The lifting carriage of a driverless forklift must rest on its screw's nut without being fixed to it, and this part passes the weight on: 5.4 kN through two 50 mm pads that press from below at x = ±66, y = 0, measured from the screw's axis with y rearward. It joins the carriage's two ribs, whose inner faces stand at x = ±133, and its back plate at y = 47; a fixed guard stands at y = -38.5, the 50 mm nut and two 12 mm pins at (±113, 0) must pass freely, M10 buffers 50 mm wide stand on top over the pads, an M12 switch looks down at (-106, 28), an M12 cable gland sits at (118, 26), and M5 screws hold cable clips at (±38, 26.5). Dry hall, 200 a year.

The part spans 266 mm between the ribs and carries 2.7 kN at each pad, 67 mm from a rib, so the bending moment between the pads is 180 N m. I use laser-cut S355, 20 mm thick, tapped flat and then welded to ribs and back plate.

The nut needs a 58 mm hole, 4 mm clear all round. With the front edge at y = -35, that would leave a strip of only 6 mm in front, so the hole opens forward as a notch. Behind it 18 mm remain. Those alone would see 180,000 / (18 x 20² / 6) = 150 MPa, under half the yield, and the weld to the back plate relieves them further.

The pins get 16 mm holes, so they keep the nut from turning but never carry weight. Threads for buffers, switch, gland and clips go straight through the plate, so nothing needs a bracket.

The part in CadQuery (millimetres):

```python
"""Nut bridge."""

import cadquery as cq

GLAND_D = 12
MOTOR_CABLE_D, ENCODER_CABLE_D, BASE_LEADS_D, REAR_LEAD_D, DECK_LEADS_D = 13, 5, 12, 4, 6
CLIP_OFFSET = {MOTOR_CABLE_D: 14, ENCODER_CABLE_D: 11.5, BASE_LEADS_D: 13.5, REAR_LEAD_D: 11, DECK_LEADS_D: 11.5}  # from a P-clip's cable to its screw, DIN 3016
BRIDGE_CLIP = (38, 378)
BACK_Y = 387
RIB_X = 133
DECK_WAY = (118, 366)
SCREW_Y = 340
BUFFER_X = 66
BRIDGE_T = 20
BRIDGE_FRONT = 305
BRIDGE_NOTCH = 58
NUT_PIN_X = 113
NUT_PIN_WAY = 16
SLACK_SWITCH = (-106, 368)
SIDES = (-1, 1)


BUFFER_HOLES, NUT_PINS = [(s * BUFFER_X, 0) for s in SIDES], [(s * NUT_PIN_X, 0) for s in SIDES]
BRIDGE_SWITCH, BRIDGE_GLAND = [(x, y - SCREW_Y) for x, y in (SLACK_SWITCH, DECK_WAY)]
BRIDGE_CLIP_HOLES = [(s * BRIDGE_CLIP[0], BRIDGE_CLIP[1] - CLIP_OFFSET[DECK_LEADS_D] - SCREW_Y) for s in SIDES]

front, back, half = BRIDGE_FRONT - SCREW_Y, BACK_Y - SCREW_Y, BRIDGE_NOTCH / 2
plate = (
    cq.Workplane("XY")
    .moveTo(half, 0)
    .lineTo(half, front)
    .lineTo(RIB_X, front)
    .lineTo(RIB_X, back)
    .lineTo(-RIB_X, back)
    .lineTo(-RIB_X, front)
    .lineTo(-half, front)
    .lineTo(-half, 0)
    .threePointArc((0, half), (half, 0))
    .close()
    .extrude(BRIDGE_T)
)
plate = (
    plate.edges("|Z")
    .edges(cq.selectors.BoxSelector((-half - 1, front - 1, 0), (half + 1, front + 1, BRIDGE_T)))
    .fillet(3)
)
plate = (
    plate.faces(">Z")
    .workplane(origin=(0, 0, 0))
    .pushPoints(BUFFER_HOLES)
    .hole(10)
    .pushPoints(NUT_PINS)
    .hole(NUT_PIN_WAY)
    .pushPoints([BRIDGE_SWITCH, BRIDGE_GLAND])
    .hole(GLAND_D)
    .pushPoints(BRIDGE_CLIP_HOLES)
    .hole(5)
)

result = plate
```
